- Hangs under the turning shaft of a soldering robot. It carries the iron, and keeps the cables and air tubes that circle above it from catching on the iron's fittings.
- Turns through 330 degrees, at up to 600 degrees/s.
- Datum: shaft axis. Above: a 28 mm hub with three M3 threads evenly spaced on a 22 mm circle, one of them toward +y, and an M5 thread in the shaft's end.
- Below: the iron's post, with two M4 threads at x = -52.5 and -41.5, y = 36. It must shift 0.75 mm each way, to centre the tip.
- The iron's air fittings reach 85 mm from the axis at its normal lean, and 102 mm at its steepest, 16.5 degrees.
- The nearest fixed corner is 112 mm from the axis.
- Load: up to 6 kg on the post.
- Needed: 200 a year.

Cables slide on this part all day, so its edge matters as much as its strength. It is a plain round of 5052 sheet, laser-cut, tumbled until the edges are smooth, then anodised.

At 208 mm diameter it covers the air fittings by 19 mm at the normal lean and by 2 mm at the steepest. It passes the fixed corner by 8 mm, which lets the iron's 7 mm cable through. A disc of 180 mm would pass the corner with 22 mm to spare, but at the steepest lean the fittings would stand 12 mm outside it, where a cable can catch.

Thickness is 5 mm. The post sits 59 mm from the axis, 45 mm outside the hub's edge, so 59 N bends a strip as wide as the hub with 59 x 45 / (28 x 5² / 6) = 23 MPa. That is low for this alloy. The same 5 mm takes the M5 countersink, 2.9 deep, and the three for M3. They open downward, so no head stands in the iron's way.

The post's two holes are 5.5 mm for M4 screws, which gives the 0.75 mm of shift. Their heads need washers on top.

The part in CadQuery (millimetres):

```python
"""Cable disc."""

import cadquery as cq

CLEAR = {3: 3.4, 4: 4.5, 5: 5.5, 6: 6.6, 8: 9}  # ISO 273, medium
DISC_D = 208  # it covers the air fittings at the iron's steepest lean, 102 from the axis, and passes the fixed corner at 112
DISC_T = 5
HUB_PCD = 22
TOOL_POST_X = (-57, -37)
TOOL_POST_Y = (30, 42)
TOOL_POST_PITCH = 11
TOOL_POST_HOLE = 5.5  # the post shifts 0.75 each way under the disc, to centre the tip on the shaft's axis

TOOL_POST_SCREWS = [(sum(TOOL_POST_X) / 2 + s * TOOL_POST_PITCH / 2, sum(TOOL_POST_Y) / 2) for s in (-1, 1)]

# The underside, with its local x along +y
underside = cq.Plane(origin=(0, 0, -DISC_T), xDir=(0, 1, 0), normal=(0, 0, -1))

disc = (
    cq.Workplane("XY")
    .circle(DISC_D / 2)
    .extrude(-DISC_T)
    .copyWorkplane(cq.Workplane(underside))
    .pushPoints([(0, 0)])
    .cskHole(CLEAR[5], 2.24 * 5, 90)
    .polarArray(HUB_PCD / 2, 0, 360, 3)
    .cskHole(CLEAR[3], 2.24 * 3, 90)
    .copyWorkplane(cq.Workplane("XY"))
    .pushPoints(TOOL_POST_SCREWS)
    .hole(TOOL_POST_HOLE)
)

result = disc
```
